A drone's inverted-V tail is built as two halves that meet at the top. Design the left half's top end; one per aircraft, 100 a year.

Datum: the centre plane, at the height where both panels' chord planes would meet; x runs aft from the leading edge at the panel's upper end. The panel falls away at 35.7°, and its skins, 0.75 mm thick, begin 38 mm down the slope with a 114 mm chord. Its 8 mm spar tube lies 20.5 mm aft there, swept 14° forward going down, and reaches 11 mm beyond the skins. A control surface hinges on the outer skin at x 88, from 39.5 mm down the slope, and the spigot must end ahead of it. A joining strip, 0.5 mm thick, lies inside the leading edge from 8 mm within the skins; this end carries it.

The right half has a ledge, 63 mm long from x 16, that reaches 8 mm across the centre plane, its top 9.4 mm below the datum. It has M3 threads on the centre plane, at x 24 and 71. The halves must come apart with a key. Air load is up to 27 N square to each panel. Outdoors, to 40 °C.

This end has to turn an aerofoil through 35.7° into a flat top and hold a swept tube inside. Printed nylon does that in one piece, and at 100 a year no mould would pay.

The outside carries the panel's section round a 22 mm bend. A 7 mm spigot fits inside the skins, leaving 0.15 mm for epoxy, and a tongue beyond it supports the leading edge. The tube is bonded in an 8.2 mm bore, held by a web between both faces.

Walls are about 1 mm where the piece is hollow. Within 9.5 mm of the centre it is solid for the screws, with a pocket between them to save weight.

A tongue 8 mm long laps over the right half's ledge, which takes the air load that presses this half down. Load that lifts it or pulls the halves apart rests on the two screws alone; 27 N is little for two of M3. The two holes are 3.4 mm, with 7.2 mm seats that sink the heads and leave 2.2 mm of nylon under them.

The model, in build123d:

```python
"""Left apex. Half of the tail's top: the left half laps over the right, and two screws join them.

The brief's x 0 is x 1185 here; y runs to the right and z up from the brief's datum. The half is drawn on the right and mirrored at the end.
"""

import math
from functools import cache
from typing import NamedTuple
from build123d import *

LEFT, RIGHT = -1, 1
TOP, BOTTOM = 1, -1
BOND = 0.15  # epoxy line between a skin and what it covers
WING_SKIN, TAIL_SKIN = 1, 0.75
EDGE = 0.7  # half the thickness of a trailing edge
WEB = 2
STRIP_DEPTH, STRIP_THICK, STRIP_TONGUE = 9, 0.5, 9  # a rigid joining strip inside each leading edge, and the tongues that carry it on the tail's fittings


class Side(NamedTuple):
    """One face of an aerofoil, in chords: a curve from the nose that runs out in a straight slope."""
    nose: float
    crest: tuple
    handle: float
    straight: float
    slope: float


class Panel(NamedTuple):
    """A straight-tapered panel from y0 to y1, with the x of its leading and trailing edge at both ends."""
    y0: float
    y1: float
    lead: tuple
    trail: tuple
    upper: Side
    lower: Side
    skin: float


class Servo(NamedTuple):
    """A servo's case and lugs about its output's axis, and its stall torque."""
    x: tuple
    y: tuple
    thick: float
    lug_x: tuple
    lug_y: float
    stall: float


class Control(NamedTuple):
    """A control surface: its ends, the x of its hinge there, the skin that it hinges in, its horn, its throws and its servo."""
    panel: Panel
    face: int
    y0: float
    y1: float
    hinge: tuple
    rod_y: float
    horn_foot: float
    horn_depth: float
    up: float
    down: float
    servo: Servo
    pose: float = 0


INCIDENCE = 3
JOINT_Y = 447
JOINT_GAP = 0.3
WING_UPPER = Side(0.05, (0.17, 0.11), 0.5, 0.7, 0.16)
WING_LOWER = Side(0.02, (0.06, 0.04), 0.22, 0.36, math.tan(math.radians(INCIDENCE)))  # level at the wing's incidence
CENTRE = Panel(BOND, JOINT_Y - JOINT_GAP, (15, 3), (284, 236), WING_UPPER, WING_LOWER, WING_SKIN)
SPIGOT = 7  # how far a fitting reaches into its skins
TONGUE_NOSE = 3.5
BOOM_Y = 323
BOOM_Z = 276.5
TAIL_RISE, APEX_DROP, APEX_R = 232, 10, 22
TAIL_SLOPE = math.degrees(math.atan2(TAIL_RISE, BOOM_Y))
FIN = Panel(38, 366, (1185, 1095), (1299, 1246), Side(0.025, (0.14, 0.072), 0.48, 0.66, 0.11), Side(0.025, (0.05, 0.055), 0.16, 0.27, 0.066), TAIL_SKIN)
TAIL_SPAR_AT = 0.18
TAIL_SPAR_D = 8
TAIL_SPAR_ENDS = (27, 386)
FITTING_WALL = 1
APEX_SCREWS, APEX_SEAT = (1209, 1256), 2.8
APEX_LAP_X, APEX_LAP, APEX_LAP_Z = (1201, 1264), 8, 0.6
TAIL_SERVO = Servo((-6, 17.5), (-20, -3), 8, (-8.8, 20.3), -8, 0.5)
RUDDERVATOR = Control(FIN, TOP, 39.5, 364.5, (1273, 1203), 320, 10.5, 16, 20, 20, TAIL_SERVO)
HINGE_LAND = 5.5
INSERT_D = 4
M3_CLEAR = 3.4
ON_BASE = (Align.CENTER, Align.CENTER, Align.MIN)
APEX = Pos(0, 0, BOOM_Z + TAIL_RISE)
TAIL = APEX * Rot(-TAIL_SLOPE, 0, 0)


def point(frame, x=0.0, y=0.0, z=0.0):
    return (frame * Pos(x, y, z)).position


def heading(frame, x, y, z):
    return point(frame, x, y, z) - frame.position


def handed(shape, side):
    return shape if side == RIGHT else shape.mirror(Plane.XZ)


def sided(frame, side):
    """The frame itself on the right, its mirror image on the left."""
    flip = lambda v: Vector(v.X, side * v.Y, v.Z)
    return Plane(flip(frame.position), x_dir=flip(heading(frame, 1, 0, 0)), z_dir=flip(heading(frame, 0, 0, 1))).location


def between(y, y0, y1, values):
    return values[0] + (values[1] - values[0]) * (y - y0) / (y1 - y0)


def curve(points):
    return Edge.make_spline(points, parameters=list(range(len(points))))


def lines(*points):
    return [Edge.make_line(a, b) for a, b in zip(points, points[1:])]


def block(x0, x1, y0, y1, z0, z1):
    return Solid.make_box(x1 - x0, y1 - y0, z1 - z0, Plane((x0, y0, z0)))


def rod(d, start, end):
    run = Vector(end) - Vector(start)
    return Solid.make_cylinder(d / 2, run.length, Plane(start, z_dir=run))


def chord_at(panel, y):
    return between(y, panel.y0, panel.y1, panel.lead), between(y, panel.y0, panel.y1, panel.trail)


def foil_points(panel, face, lead, trail, inset=0.0, steps=12):
    """(x, height) along the curved front of one face, inset from the outside."""
    side, chord = panel.upper if face == TOP else panel.lower, trail - lead
    net = [(0, 0), (0, side.nose), side.crest, *[(x, (1 - x) * side.slope) for x in (side.handle, side.straight)]]
    net = [Vector(lead + x * chord, z * chord + (EDGE if z else 0)) for x, z in net]
    points = []
    for k in range(steps + 1):
        row = net
        while len(row) > 2:
            row = [a + (b - a) * (k / steps) for a, b in zip(row, row[1:])]
        at, way = row[0] + (row[1] - row[0]) * (k / steps), (row[1] - row[0]).normalized()
        points.append((at.X + inset * way.Y, at.Y - inset * way.X))
    return points


def slope_height(panel, face, trail, x, inset=0.0):
    """Height of the straight rear of one face."""
    slope = (panel.upper if face == TOP else panel.lower).slope
    return EDGE + slope * (trail - x) - inset * math.hypot(1, slope)


def foil_edges(panel, face, lead, trail, inset, end, fullness=1.0, first=0):
    """One face in the plane XZ, from the nose to x = end."""
    points = [Vector(x, 0, face * z * fullness) for x, z in foil_points(panel, face, lead, trail, inset)[first:]]
    last = Vector(end, 0, face * slope_height(panel, face, trail, end, inset) * fullness)
    return [curve(points), Edge.make_line(points[-1], last)]


def foil(panel, lead, trail, inset=0.0, short=0.0, fullness=1.0, blunt=False):
    """A whole section in the plane XZ, ending so far short of the trailing edge. The hollow in a fitting has a blunt nose."""
    upper, lower = (foil_edges(panel, face, lead, trail, inset, trail - short, fullness, 3 * blunt) for face in (TOP, BOTTOM))
    nose = lines(lower[0] @ 0, upper[0] @ 0) if blunt else []
    return Wire([*upper, Edge.make_line(upper[1] @ 1, lower[1] @ 1), lower[1].reversed(), lower[0].reversed(), *nose])


def foil_body(panel, y0, y1, inset=0.0, short=0.0, blunt=False):
    return Solid.make_loft([Pos(0, y, 0) * foil(panel, *chord_at(panel, y), inset, short, blunt=blunt) for y in (y0, y1)], ruled=True)


def hinge_x(control, y):
    return between(y, control.y0, control.y1, control.hinge)


def nose_body(panel, y0, y1, depth):
    """The front of a panel, so deep under the skins' epoxy line. The tail's nose is too sharp to follow, and is blunted."""
    def section(y):
        lead, trail = chord_at(panel, y)
        upper, lower = (foil_edges(panel, face, lead, trail, panel.skin + BOND + depth, trail, first=int(panel == FIN))[0] for face in (TOP, BOTTOM))
        return Pos(0, y, 0) * Wire([upper, Edge.make_line(upper @ 1, lower @ 1), lower.reversed(), *(lines(lower @ 0, upper @ 0) if panel == FIN else [])])

    return Solid.make_loft([section(y) for y in (y0, y1)], ruled=True)


def strip_ends(panel):
    """On the leading edge, clear of the fittings' spigots."""
    ends = panel.y0 + (SPIGOT + 1 if panel == FIN else 0.5), panel.y1 - (SPIGOT + 4 if panel != CENTRE else 0.5)
    return [Vector(chord_at(panel, y)[0], y, 0) for y in ends]


def strip_frame(panel):
    """In the panel: y along the leading edge."""
    start, end = strip_ends(panel)
    return Plane(start, x_dir=(end - start).cross(Vector(0, 0, 1)), z_dir=(0, 0, 1)).location


def strip_length(panel):
    start, end = strip_ends(panel)
    return round((end - start).length)


def tail_spar_point(y):
    lead, trail = chord_at(FIN, y)
    return Vector(lead + TAIL_SPAR_AT * (trail - lead), y, 0)


def web_x(control, y, front=False):
    return hinge_x(control, y) - HINGE_LAND - 0.3 - WEB * front


TAIL_SPAR_LENGTH = round((tail_spar_point(TAIL_SPAR_ENDS[1]) - tail_spar_point(TAIL_SPAR_ENDS[0])).length)
TAIL_SPAR = Plane(tail_spar_point(TAIL_SPAR_ENDS[0]), x_dir=(0, 0, 1), z_dir=tail_spar_point(1) - tail_spar_point(0)).location


def fin_spigot(y0, y1):
    return foil_body(FIN, y0, y1, TAIL_SKIN + BOND, chord_at(FIN, y0)[1] - web_x(RUDDERVATOR, y0))


def fin_pocket(y0, y1):
    """The hollow through the spigot of a tail fitting."""
    return foil_body(FIN, y0, y1, TAIL_SKIN + BOND + FITTING_WALL, chord_at(FIN, y0)[1] - web_x(RUDDERVATOR, y0, True), blunt=True)


def fin_tongue(y0, y1):
    """It stands out of a spigot's nose and carries the end of the nose strip."""
    return nose_body(FIN, y0, y1, STRIP_THICK + 0.1) & strip_frame(FIN) * block(TONGUE_NOSE, STRIP_DEPTH - 1, -20, strip_length(FIN) + 20, -20, 20)


def tail_spar_boss():
    """The spar's seat, on a web between both faces."""
    ends = (-1.5, TAIL_SPAR_LENGTH + 1.5)
    return TAIL_SPAR * (rod(TAIL_SPAR_D + 2.2, (0, 0, ends[0]), (0, 0, ends[1])) + block(-14, 14, -0.8, 0.8, *ends))


def tail_spar_bore():
    return rod(TAIL_SPAR_D + 0.2, point(TAIL_SPAR, 0, 0, -0.5), point(TAIL_SPAR, 0, 0, TAIL_SPAR_LENGTH + 0.5))


@cache
def apex_body(inset=0.0):
    """Both panels' sections carried round two bends into a narrow flat."""
    slope = math.radians(TAIL_SLOPE)
    tangent = APEX_R * math.tan(slope / 2)
    flat, foot, arc = APEX_DROP / math.tan(slope) - tangent, APEX_DROP / math.sin(slope) + tangent, APEX_R * slope
    total, sections = flat + arc + FIN.y0 - BOND - foot - inset, []
    for k in range(-7, 8):
        run = total * abs(k) / 7
        turn = min(max(run - flat, 0) / APEX_R, slope)
        at = Pos(0, min(run, flat), -APEX_DROP - APEX_R) * Rot(-math.degrees(turn), 0, 0) * Pos(0, max(run - flat - arc, 0), APEX_R)
        y = FIN.y0 - BOND - total / 2 * (1 - (run / total) ** 2)
        sections.append(sided(at, -1 if k < 0 else 1) * foil(FIN, *chord_at(FIN, y), inset, 15 * inset, blunt=inset > 0))
    return Solid.make_loft(sections)


side = LEFT

local, lap = APEX.inverse() * TAIL, APEX_LAP_Z - APEX_DROP
own, other = [(-60, lap), (lap, 10)][::side]
with BuildPart() as room:
    add(apex_body(FITTING_WALL + 0.1))
    add(block(1100, 1400, -60, APEX_LAP + 1.5, -60, 10), mode=Mode.SUBTRACT)
    add(local * fin_pocket(FIN.y0 - 3, FIN.y0 + SPIGOT + 1))
    add(local * tail_spar_boss(), mode=Mode.SUBTRACT)
with BuildPart() as apex:
    add(apex_body())
    add(block(1100, 1400, -60, 0.1, -60, 10) - block(*APEX_LAP_X, -APEX_LAP, 1, *own), mode=Mode.SUBTRACT)
    add(block(APEX_LAP_X[0] - 0.2, APEX_LAP_X[1] + 0.2, -1, APEX_LAP + 0.2, *other), mode=Mode.SUBTRACT)
    add(local * fin_spigot(FIN.y0 - 1, FIN.y0 + SPIGOT))
    add(room.part, mode=Mode.SUBTRACT)
    add(local * tail_spar_bore(), mode=Mode.SUBTRACT)
    add(apex_body(FITTING_WALL + 0.4) & block(APEX_SCREWS[0] + 7, APEX_SCREWS[1] - 7, 1.5 - APEX_LAP, APEX_LAP - 1.5, -60, 10), mode=Mode.SUBTRACT)  # a pocket between the screws
    add(local * fin_tongue(FIN.y0 + SPIGOT - 2, FIN.y0 + SPIGOT + STRIP_TONGUE))
    with Locations(*[(x, 0, -APEX_DROP) for x in APEX_SCREWS]):
        Cylinder((INSERT_D if side == RIGHT else M3_CLEAR) / 2, 20, mode=Mode.SUBTRACT)
        with Locations((0, 0, APEX_SEAT)):
            Cylinder(3.6, 10, align=ON_BASE, mode=Mode.SUBTRACT)

result = handed(apex.part, side)
```
